Folding pliers have two lapped jaw halves that turn on each other through 39 degrees, and this part is their axle and holds them together for good. Each half is 3 mm thick at the hub and they meet in one plane, the datum: the front half has a 5.0 mm bore with a 6.4 mm, 90 degree countersink in its outer face, and the rear half a 6.0 mm bore with a 7.4 mm one. The front half stays fast on the part and the rear one turns freely; up to 1.6 kN acts across the joint, nothing may stand proud of the 6 mm head, which folds into a narrow slot, and 50,000 a year are needed for use in rain and sweat.

One half must be held fast and the other left free, so the rivet has a shoulder. The rear half turns on a 5.98 mm diameter, with 0.02 mm of play in its bore. The shoulder is as long as that half is thick, 3 mm, and its step lands on the front half. Setting the tail therefore can't pinch the moving jaw endwise, and the countersunk head keeps at least 0.02 mm of end play. On its 90 degree cone the gap sideways is also 0.02 mm, and the shoulder must have less, or the load lands on the cone and wedges the head outward. A 5.94 mm shoulder, with 0.03 mm a side, would bear 0.01 mm too late; 5.98 mm leaves 0.01 mm a side in the bore, so the shoulder bears first.

The tail is 4.96 mm across and is spread into the front countersink to 6.4 mm. A straight press would swell the soft shoulder too and jam it in the rear bore, so the tail is spread by orbital riveting, which needs far less force. With only 0.01 mm a side, trial rivets must still show that the rear half turns freely. Both ends finish flush, 6 mm apart.

The weakest section is the tail at the datum plane: 1,600 N / 19.3 mm² = 83 MPa in shear. Soft 304 carries that, resists rust and spreads without cracking. Cold heading forms head and shoulder in one piece, but scatters by some 0.05 mm, more than the end play. The shoulder, its step and the cone under the head are therefore turned to size afterwards, with the cone up to 0.02 mm farther from the step than drawn but never nearer, which would use up its gap sideways. The end play is then 0.02 to 0.04 mm.

The part in CadQuery (millimetres):

```python
"""Jaw rivet."""

import cadquery as cq

# Half of AXLE_PLAY is less than END_PLAY, so that the shoulder bears before the head's cone
AXLE_TURNS, AXLE_FAST, AXLE_PLAY, END_PLAY = (6, 7.4), (5, 6.4), 0.02, 0.02
JAW_HALF = 3


def sunk_head(d, sink, top):
    return [(0, top), (sink / 2, top), (d / 2, top - (sink - d) / 2)]


def shoulder(turns, fast, play, top):
    """A pivot rivet's head and shoulder, down to the root of its tail at z = 0."""
    d = turns[0] - play
    return [*sunk_head(d, turns[1] - 2 * END_PLAY, top), (d / 2, 0), (fast[0] / 2 - END_PLAY, 0)]


def set_tail(fast, length):
    return [(r, -z) for r, z in sunk_head(fast[0] - 2 * END_PLAY, fast[1], length)[::-1]]


AXLE = shoulder(AXLE_TURNS, AXLE_FAST, AXLE_PLAY, JAW_HALF)
corners = AXLE + set_tail(AXLE_FAST, JAW_HALF)

result = cq.Workplane("XZ").polyline(corners).close().revolve(360, (0, 0, 0), (0, 1, 0))
```
